- Left half of a robot's neck housing; it closes on a right half at the middle plane and encloses the greased head-tilt drive.
- Datum: tilt axis at the middle plane; x left, y rearward, z up, in mm.
- Tilt shaft bearing 8 × 22 × 7, at x 19 to 26.
- Vertical worm at y 21 in flanged bushes: 13 body below z −23.5, 8 body above z 17.5. Thrust up to 433 N either way.
- Motor plate: tab 10 wide, z −47 to −44, free to float 1 up and down.
- Pan sleeve: 45 diameter, axis at y 17, M4 cross screws at z −131 and −122.
- Pan gear under the stem, top face at z −141.5.
- Tubular cover over the stem: bore 51.3 at z −103.5, widening to 52.5 at its top, z −42.8.
- Head arm: 10 thick, from x 31 outward; stop it 3° beyond 45° up and 15° down. Motor stall 3 N m.
- Leads leave on top through a 13 grommet.
- 3,000 yearly.

Bearing, bushes, stops and stem all belong to one stiff shell, so it is moulded in 30% glass-filled nylon with 3 mm walls. Moulding alone would not place the seats closely enough, so bearing seat, bush seats and dowel holes are milled to size. Two 3 mm dowels register the halves.

Two shelves, at least 3.2 mm thick, hold the bushes in seats 0.04 mm undersize. The smaller flange bears on 45 mm², so 433 N gives under 10 MPa. The motor tab's window is 2 mm taller than the plate, so the bushes take the thrust and the motor none.

Two 8 mm pegs outside, 19 mm from the axis, stop the arm. The arm's flat side meets a peg 16.7 mm out from the axis, so stall gives 3/0.0167 = 180 N; on one peg's tip that is 180 × 7/49 = 26 MPa at the root.

Screw wells open outward on both sides of the shaft and close the halves near the bearing and the worm.

CAD program (CadQuery, mm):

```python
"""Left neck half. The origin lies on the pan sleeve's axis, level with the tilt axis: y here is 17 less than in the brief. TILT_Z, COVER_TOP and the heights that lead to SPIGOT_Z count from the floor."""

from math import asin, cos, degrees, radians, sin, tan
import cadquery as cq

WALL = 3
CORNER_R, RIB_ROOT_R = 1.3, 0.6  # inside corners of the mouldings
RIM_Z = 25
BOSS_D = 7
CLEAR = {2: 2.4, 3: 3.4, 3.5: 4, 4: 4.5, 5: 5.5, 6: 6.6}  # clearance holes, ISO 273 medium
CHASSIS_T = 6.35
CHASSIS_Z = RIM_Z + WALL
CHASSIS_TOP = CHASSIS_Z + CHASSIS_T
POST_L = 157.4
DECK_T = 4.76
DECK_Z = CHASSIS_TOP + POST_L
DECK_TOP = DECK_Z + DECK_T
BUSH_FLANGE_T = 1.5
UPRIGHT_L = 780
NECK_PLATE_Z = DECK_TOP + UPRIGHT_L
PLATE_T = 3.04
MODULE = 1
SPIGOT_D = 45
SPIGOT_RISE = 19
SPIGOT_HOLES = (10.5, 19.5)
SPIGOT_Z = NECK_PLATE_Z + SPIGOT_RISE
TILT_Y, TILT_Z = -17, 1137  # within the range the chin stays 25 from neck and shoulder (ISO 13854, finger)
TILT_UP = 45
TILT_DOWN = 15
STEM_R = SPIGOT_D / 2 + WALL
KNUCKLE_R, KNUCKLE_X, LEAD_EXIT_D = 43, 29, 13
KNUCKLE_SCREWS = [(TILT_Y - 16, z) for z in (-23, 23)]
WORM_SIDE_SCREWS = [(TILT_Y + 36.5, -2), (TILT_Y + 18.5, 31.5)]
KNUCKLE_DOWEL, KNUCKLE_DOWEL_DEPTH, KNUCKLE_DOWELS = (3, 10), 5.5, [(TILT_Y + 5, z) for z in (-22, 22)]
TILT_BEARING, TILT_BEARING_X = (8, 22, 7), 19  # 608
WHEEL_TEETH = 30
WORM_PITCH_D = 12
WORM_Y = TILT_Y + (MODULE * WHEEL_TEETH + WORM_PITCH_D) / 2
LOWER_BUSH, UPPER_BUSH = (10, 13, 16), (5, 8, 11)  # bore, body, flange
LOWER_BUSH_Z = -22
UPPER_BUSH_Z = 16
SHELF_T = 3.2
BUSH_CRUSH = 0.04  # a bush is this much larger than its seat
MOTOR_PLATE_Z, MOTOR_TAB_W = -47, 10
MOTOR_FLOAT = 1  # the motor rides this far up and down with the worm, so that the bushes take all of the thrust
TILT_STOP_R, TILT_STOP_D, TILT_OVERRUN = 19, 8, 3
COVER_TOP = TILT_Z - KNUCKLE_R + 0.2
ARM_T = 10


def slope(angle):
    return tan(radians(angle))


def peg(points, x, diameter, length, draft=0.75):
    """Round bosses or wells at (y, z) points that widen from x by the draft."""
    cone = cq.Solid.makeCone(diameter / 2, diameter / 2 + length * slope(draft), length)
    return cq.Workplane("YZ", origin=(x, 0, 0)).pushPoints(points).eachpoint(lambda loc: cone.moved(loc), True)


def rod(points, diameter, length):
    """Cylinders at (y, z) points, from the parting plane outwards."""
    return cq.Workplane("YZ").pushPoints(points).circle(diameter / 2).extrude(length)


def column(z, diameter, length):
    """A cylinder about the pan axis, with its seam on the parting plane."""
    return cq.Workplane("XY", origin=(0, 0, z)).circle(diameter / 2).extrude(length).rotate((0, 0, 0), (0, 0, 1), 90)


def joints(body, *parts):
    """The edges along which the parts of a body meet."""
    own = cq.Compound.makeCompound([edge for part in parts for edge in part.edges().vals()])
    return body.edges().filter(lambda e: own.distance(cq.Vertex.makeVertex(*e.positionAt(0.5).toTuple())) > 1e-3)


STEM_FOOT = SPIGOT_Z + 1 - TILT_Z  # the gate's vestige stays clear of the pan gear
STEM_SCREW_ZS = [SPIGOT_Z + z - TILT_Z for z in SPIGOT_HOLES]
STOP_LEAD = TILT_OVERRUN + degrees(asin((ARM_T + TILT_STOP_D) / 2 / TILT_STOP_R))
TILT_STOPS = [(TILT_Y - TILT_STOP_R * cos(radians(angle)), TILT_STOP_R * sin(radians(angle))) for angle in (TILT_UP + STOP_LEAD, -TILT_DOWN - STOP_LEAD)]


def knuckle(inset=0, foot=STEM_FOOT):
    """The neck's stem and its barrel about the tilt axis, inset from the outside."""
    x, radius = KNUCKLE_X - inset, KNUCKLE_R - inset
    edge = radius - x * slope(1.5)
    profile = (
        cq.Sketch()
        .polygon([(-x, 0), (-x, edge), (0, radius), (x, edge), (x, 0), (-x, 0)])
        .vertices("not (<Y or >Y)")
        .fillet(6 - inset)
    )
    barrel = cq.Workplane("XZ", origin=(0, TILT_Y, 0)).placeSketch(profile).revolve(360, (0, 0, 0), (1, 0, 0))
    return barrel.union(column(foot, 2 * (STEM_R - inset), -foot))


def knuckle_wells(grow=0):
    x, length = WALL - grow, KNUCKLE_X - WALL + grow / 2
    return peg(KNUCKLE_SCREWS, x, 7.4 + 1.3 * grow, length).add(peg(WORM_SIDE_SCREWS, x, 6.2 + 1.1 * grow, length))


BUSH_SEATS = [(LOWER_BUSH_Z - BUSH_FLANGE_T - SHELF_T / 2 - 0.1, LOWER_BUSH[1] - BUSH_CRUSH), (UPPER_BUSH_Z + BUSH_FLANGE_T + SHELF_T / 2 + 0.1, UPPER_BUSH[1] - BUSH_CRUSH)]  # height, diameter


def bush_shelf(z, seat):
    more = KNUCKLE_X * slope(0.55)
    return (
        cq.Workplane("YZ", origin=(0, WORM_Y + 16.5 - seat / 2, z))
        .rect(40, SHELF_T)
        .workplane(offset=KNUCKLE_X)
        .rect(40 + 2 * more, SHELF_T + 2 * more)
        .loft(ruled=True)
        .intersect(knuckle(WALL / 2))
    )


inner = KNUCKLE_X - WALL
tilt_axis = [(TILT_Y, 0)]

# hollow shell, left of the parting plane
half = (
    knuckle()
    .union(column(COVER_TOP - TILT_Z - 14, 2 * STEM_R + 1, 3))  # centres the cover
    .cut(knuckle(WALL, STEM_FOOT - 1))
    .intersect(cq.Workplane("XY").box(100, 200, 400, centered=(False, True, True)))
)

# shelves for the worm's bushes
for z, seat in BUSH_SEATS:
    shelf = bush_shelf(z, seat)
    half = joints(half.union(shelf), half, shelf).fillet(RIB_ROOT_R)
    half = half.cut(cq.Workplane("XY", origin=(0, WORM_Y, z - SHELF_T)).circle(seat / 2).extrude(2 * SHELF_T))

# dowel holes
bosses = peg(KNUCKLE_DOWELS, 0, BOSS_D, inner + 1, 0.6)
half = joints(half.union(bosses), half, bosses).fillet(CORNER_R)
half = half.cut(peg(KNUCKLE_DOWELS, 0, KNUCKLE_DOWEL[0] - 0.5, inner, -0.55))
half = half.cut(rod(KNUCKLE_DOWELS, KNUCKLE_DOWEL[0], KNUCKLE_DOWEL_DEPTH))

# bearing seat
boss = peg(tilt_axis, TILT_BEARING_X, TILT_BEARING[1] + 5, inner + 1 - TILT_BEARING_X, 1)
half = joints(half.union(boss), half, boss).fillet(CORNER_R)
half = (
    half.cut(rod(tilt_axis, TILT_BEARING[1], inner))  # seat of a 608 bearing
    .cut(peg(tilt_axis, TILT_BEARING_X, TILT_BEARING[1] + 1, 1, -45))
    .cut(rod(tilt_axis, 17, KNUCKLE_X))
)

# stops for the arm
half = half.union(peg(TILT_STOPS, KNUCKLE_X, TILT_STOP_D, 7, -0.75)).cut(peg(TILT_STOPS, KNUCKLE_X, 3, 7))

# window in which the motor plate floats
half = half.cut(
    cq.Workplane("XY", origin=(15, 0, MOTOR_PLATE_Z + PLATE_T / 2))
    .box(15, MOTOR_TAB_W + 0.5, PLATE_T + 2 * MOTOR_FLOAT, centered=(False, True, True))
)

# screws into the spigot
stem_screws = [(0, z) for z in STEM_SCREW_ZS]
half = half.cut(rod(stem_screws, CLEAR[4], STEM_R)).cut(peg(stem_screws, STEM_R - 0.5, 8.2, 1, 10))

# the head's leads leave the knuckle here
half = half.cut(cq.Workplane("XY", origin=(0, TILT_Y, KNUCKLE_R - 6)).circle(LEAD_EXIT_D / 2).extrude(10))

# screw wells
wells = knuckle(WALL / 3).intersect(knuckle_wells(WALL))
half = joints(half.union(wells), half, wells).filter(lambda e: e.IsClosed()).fillet(CORNER_R)
half = (
    half.cut(knuckle_wells())
    .cut(rod(KNUCKLE_SCREWS, CLEAR[3.5], 5))
    .cut(rod(WORM_SIDE_SCREWS, CLEAR[3], 5))
)

result = half
```
